Between the two plates of a positioner's magnetic base, a disc with a lever turns four magnets. This part keeps the plates apart and stops the lever. Positions are from the disc's pivot, x toward the front.

- Disc: 44 mm across and 2 mm thick, with 0.25 mm free above and below.
- Lever: 5 mm wide, pointing to the rear. It swings 45° each way from the middle and must lie flat on its stops.
- Hand load: up to 15 N, 44.5 mm from the pivot.
- Plates: from x -27 to 34 mm and 58 mm wide, clamped by four M3 screws at x ±16, y ±24.5 mm.
- It must not draw flux from the magnets.
- Dry room air, 15 to 30 °C.
- 360 a year.

Clearance sets the thickness: 2 mm of disc and twice 0.25 mm make 2.5 mm. Sheet of that gauge needs no milling, so the outline, the 45 mm opening and the screw holes are all laser-cut. Aluminium 5052-H32 is not magnetic and leaves the field alone.

The window for the lever opens to the rear between two edges at 90° to each other. Both lines pass 2.5 mm from the pivot's axis, half the lever's width, so the lever's flank meets 11 mm of edge instead of a corner. The hand gives 15 N × 44.5 mm = 0.67 N m. Even at the inner end of the edge, 22.4 mm from the pivot, that is only 30 N.

The part stays in one piece round the front, where 11.5 mm of sheet joins the two sides. The rear screw holes keep 1.8 mm of metal beside the stop edges.

The model, in FreeCAD:

```python
"""Base spacer."""

import math

import FreeCAD as App
import Part
from FreeCAD import Vector


def both(size, middle=0):
    return middle - size / 2, middle + size / 2


def polar(r, angle):
    return r * math.cos(math.radians(angle)), r * math.sin(math.radians(angle))


CLEAR = {2: 2.4, 2.5: 2.9, 3: 3.4, 4: 4.5, 5: 5.5, 6: 6.6, 10: 11}  # ISO 273
SOLE_FRONT = 34
SOLE_W = 58
SOLE_TOP = 4.5
SPACER_REAR = -22
DECK_UNDER = 7
ROTOR_D = 44
LEVER_W = 5
LEVER_SWING = 45
X_BED_SCREWS = [(x, y) for x in both(32) for y in both(49)]

apex, reach = LEVER_W / 2 / math.sin(math.radians(LEVER_SWING)), polar(50, LEVER_SWING)
height = DECK_UNDER - SOLE_TOP

spacer = Part.makeBox(SOLE_FRONT - SPACER_REAR, SOLE_W, height, Vector(SPACER_REAR, -SOLE_W / 2, SOLE_TOP))
uprights = [e for e in spacer.Edges if abs(e.CenterOfMass.z - (SOLE_TOP + DECK_UNDER) / 2) < 1e-6]
spacer = spacer.makeFillet(1, uprights)

rotor = Part.makeCylinder((ROTOR_D + 1) / 2, height, Vector(0, 0, SOLE_TOP))
rotor.rotate(Vector(0, 0, 0), Vector(0, 0, 1), 180)  # seam at the open rear
spacer = spacer.cut(rotor)

corners = [(apex, 0), (apex - reach[0], reach[1]), (apex - reach[0], -reach[1]), (apex, 0)]
swing = Part.Face(Part.makePolygon([Vector(x, y, SOLE_TOP) for x, y in corners]))
spacer = spacer.cut(swing.extrude(Vector(0, 0, height)))  # its edges stop the lever

for x, y in X_BED_SCREWS:
    spacer = spacer.cut(Part.makeCylinder(CLEAR[3] / 2, height, Vector(x, y, SOLE_TOP)))

result = spacer.removeSplitter()
Part.show(result)
```
